Inside a drone's tail cone, which here is an oval 110 mm wide reaching 59 mm above and 51 mm below the motor's axis, one piece must hold the carbon spars of two tail panels whose tips are also the rear feet, with 150 N on each in a hard landing, about 400 mm out from the cone's side. The spars are 14 mm tubes whose axes meet in the centre plane 20 mm above the motor's axis and run 41.5° down and 11.3° back; a 6 mm pin 45 mm ahead of each and parallel to it sets the panel's angle. Power leads pass within 11 mm of the centre plane, 42 mm above the motor's axis, servo leads 12 mm to each side and 32 mm below it, and a strip 8 mm wide and 3 mm thick runs along each side at axis height; 100 a year.

Each foot bends its spar by 150 N × 0.4 m = 60 N m where it enters the cone. About 50 mm of spar lies in its socket, so the peak pressure is roughly 6 × 60,000 / 50² / 14 = 10 MPa, which PA12 bears. Four bores at compound angles in one piece settle the process: sintering needs no drilling jig.

The body is a 2 mm bulkhead with a 1.4 mm rim, 32 mm long, bonded to the cone. The bulkhead stands 8 mm behind the point where the spars would meet, near the middle of the swept sockets. Each spar socket is 20 mm across outside, with a 14.2 mm bore that starts 14 mm along its axis from the centre plane, so the two tubes don't collide.

The pins' sockets lie ahead of the rim, each on a 3 mm web from its spar's socket. Two 46 x 18 mm slots pass the leads, and the rim is notched for the side strips.

CAD program (build123d, mm):

```python
"""Tail core. A bulkhead with a socket for each tail spar, and one on a web ahead of it for the incidence pin."""

import math
from functools import cache
from build123d import *

BOND = 0.1
SHELL = 1
PLY = 3
WALL = 1.4
DRAFT, BELLY_DRAFT = math.tan(math.radians(2)), math.tan(math.radians(3))  # the full belly has steep flanks
DATUM = 380
NOSE, TAIL_END = 712, -1474
FUSELAGE = [  # y, half width, height, depth, fullness above, fullness below
    (NOSE, 0, 0, 0, 2, 2.2), (690, 39, 19, 30, 2, 2.3), (640, 69, 36, 58, 2.1, 2.5), (560, 96, 54, 87, 2.2, 2.8),
    (460, 113, 68, 108, 2.2, 3.1), (300, 124, 80, 123, 2.3, 3.7), (150, 125, 90, 128, 2.6, 4.2), (-85, 116, 107, 125, 3.4, 4.4),
    (-250, 107, 107, 114, 3.4, 3.6), (-420, 92, 102, 97, 3, 2.9), (-600, 78, 93, 80, 2.7, 2.6), (-800, 67, 82, 67, 2.5, 2.5),
    (-1015, 60, 70, 58, 2.4, 2.4), (-1250, 54, 57, 50, 2.3, 2.3), (-1380, 48, 48, 46, 2.1, 2.1), (TAIL_END, 41.5, 41.5, 41.5, 2, 2)]
TAIL_Z, ANHEDRAL = 400, 41.5
TAIL_SPAR_Y, TAIL_SWEEP = -1200, 11.3  # where the spars would meet; their sweep
TAIL_LONGERON_W = 8
CORE_Y = -1208
TAIL_SPAR = (14, 11, 582)
TAIL_SPAR_FROM = 14
TAIL_PIN, TAIL_PIN_FROM, TAIL_PIN_AHEAD = (6, 90), 24, 45  # the incidence pin: diameter and length; where it begins; how far ahead of the spar
BODY = Pos(0, 0, DATUM)
TAIL = Pos(0, 0, TAIL_Z) * Rot(0, ANHEDRAL, 0)


def smooth(rows, x):
    """The row at x, on curves through the given rows that never overshoot them."""
    k = max(0, min(len(rows) - 2, sum(r[0] <= x for r in rows) - 1))
    step = lambda i: rows[i + 1][0] - rows[i][0]
    t, out = (x - rows[k][0]) / step(k), []
    for c in range(1, len(rows[0])):
        rate = lambda i: (rows[i + 1][c] - rows[i][c]) / step(i)

        def slope(i):
            if i in (0, len(rows) - 1):
                return rate(min(i, len(rows) - 2))
            a, b = 2 * step(i) + step(i - 1), step(i) + 2 * step(i - 1)
            return (a + b) / (a / rate(i - 1) + b / rate(i)) if rate(i - 1) * rate(i) > 0 else 0

        out.append((1 - t) ** 2 * ((1 + 2 * t) * rows[k][c] + t * step(k) * slope(k)) + t * t * ((3 - 2 * t) * rows[k + 1][c] + (t - 1) * step(k) * slope(k + 1)))
    return out


def steps(a, b, count):
    return [a + (b - a) * k / count for k in range(count + 1)]


def across(place, flip="x"):
    """The same place on the left side, for a piece that is mirrored or symmetric along its own axis flip."""
    p, m = Plane(place), lambda v: Vector(-v.X, v.Y, v.Z)
    return Plane(m(p.origin), m(p.x_dir) * (-1 if flip == "x" else 1), m(p.z_dir) * (-1 if flip == "z" else 1)).location


def both(place, flip="x"):
    return [place, across(place, flip)]


def slab(x=(-2100, 2100), y=(-1600, 800), z=(-400, 600)):
    return Solid.make_box(*(abs(b - a) for a, b in (x, y, z)), Plane((min(x), min(y), min(z))))


def curve(points, tangents=None):
    return Edge.make_spline([Vector(p) for p in points], tangents, parameters=list(range(len(points))), scale=False)


def inward(at, y, inset):
    """The half width, height and depth that at(y) gives, inset square to their curves."""
    slopes = [math.atan2(a - b, 0.2) for a, b in zip(at(y - 0.2)[:3], at(y))]
    return [at(y + inset * math.sin(s))[i] - inset * math.cos(s) for i, s in enumerate(slopes)]


@cache
def hull_row(y, inset=0):
    """Half width, height, depth and the two fullnesses of the fuselage at y, inset below its surface."""
    rows = [(math.sqrt(NOSE - r[0]), *r[1:]) for r in FUSELAGE]
    at = lambda v: smooth(rows, math.sqrt(max(NOSE - v, 0)))
    return [*inward(at, y, inset), *at(y)[3:]]


def hull_x(y, z, inset=0):
    """Half width of the fuselage at the height z."""
    w, up, down, n_up, n_down = hull_row(y, inset)
    h, n, draft = (up, n_up, DRAFT) if z > 0 else (down, n_down, BELLY_DRAFT)
    return (w - draft * abs(z)) * max(1 - (abs(z) / h) ** n, 0) ** (1 / n)


def arch_points(w, h, n, count=20, draft=DRAFT):
    """Half an oval from +x over its crown to -x; n = 2 is an ellipse, more is fuller."""
    turns = [(math.cos(a), math.sin(a)) for a in steps(0, math.pi, count)]
    reach = [(abs(c) ** n + abs(s) ** n) ** (-1 / n) for c, s in turns]
    return [((w - draft * abs(h) * r * s) * r * c, h * r * s) for r, (c, s) in zip(reach, turns)]


def arch(y, side, inset=0, rim=0):
    w, up, down, n_up, n_down = hull_row(y, inset)
    points = [Vector(x, y, z) for x, z in (arch_points(w, up, n_up) if side > 0 else arch_points(w, -down, n_down, draft=BELLY_DRAFT))]
    points[0].Z = points[-1].Z = side * rim
    return curve(points)


def hull_stations(front, rear):
    a, b = (math.sqrt(NOSE - y) for y in (front, rear))
    us = steps(a, b, max(round((b - a) / 0.6), 5))
    ends = lambda p, q: [p + (q - p) * f for f in (0.2, 0.55)]  # closer at both ends
    return [NOSE - u * u for u in sorted([*us, *ends(*us[:2]), *ends(us[-1], us[-2])])]


def hull_wire(y, inset):
    return Wire([arch(y, 1, inset), arch(y, -1, inset)])


@cache
def hull(front, rear, inset):
    return Solid.make_loft([hull_wire(y, inset) for y in hull_stations(front, rear)])


def peg(place, d, z0, z1):
    return place * Solid.make_cylinder(d / 2, abs(z1 - z0), Plane((0, 0, min(z0, z1))))


TAIL_IN_BODY = BODY.inverse() * TAIL
ALONG_X = Rot(0, 90, 0)
TAIL_SPAR_AT = Pos(0, TAIL_SPAR_Y) * Rot(0, 0, -TAIL_SWEEP) * ALONG_X
TAIL_PIN_AT = Pos(0, TAIL_PIN_AHEAD) * TAIL_SPAR_AT
INSIDE = SHELL + BOND

spars, pins = both(TAIL_IN_BODY * TAIL_SPAR_AT), both(TAIL_IN_BODY * TAIL_PIN_AT)
with BuildPart() as piece:
    add(slab((-70, 70), (CORE_Y - 18, CORE_Y + 14), (-70, 70)))
    add([hull(CORE_Y + 20, CORE_Y - 24, INSIDE + WALL) & slab(y=ys) for ys in ((CORE_Y + 1, CORE_Y + 18), (CORE_Y - 22, CORE_Y - 1))], mode=Mode.SUBTRACT)
    with BuildSketch(Plane.XZ.offset(-CORE_Y)), Locations((0, 42), (0, -32)):
        SlotOverall(46, 18)
    extrude(amount=3, both=True, mode=Mode.SUBTRACT)
    add([*(peg(p, TAIL_SPAR[0] + 6, -4, 90) for p in spars), *(peg(p, TAIL_PIN[0] + 5, TAIL_PIN_FROM - 2, 90) for p in pins)])
    add([p * slab((-1.5, 1.5), (-TAIL_PIN_AHEAD, 0), (TAIL_PIN_FROM + 6, 90)) for p in pins])
    add(hull(CORE_Y + 70, CORE_Y - 100, INSIDE), mode=Mode.INTERSECT)
    add([*(peg(p, TAIL_SPAR[0] + 2 * BOND, TAIL_SPAR_FROM, 100) for p in spars), *(peg(p, TAIL_PIN[0] + 2 * BOND, TAIL_PIN_FROM, 100) for p in pins)], mode=Mode.SUBTRACT)
    notch = hull_x(CORE_Y - 18, 0, INSIDE) - TAIL_LONGERON_W
    add([slab((s * notch, s * 70), z=(-PLY / 2 - BOND, PLY / 2 + BOND)) for s in (1, -1)], mode=Mode.SUBTRACT)

result = piece.part
```
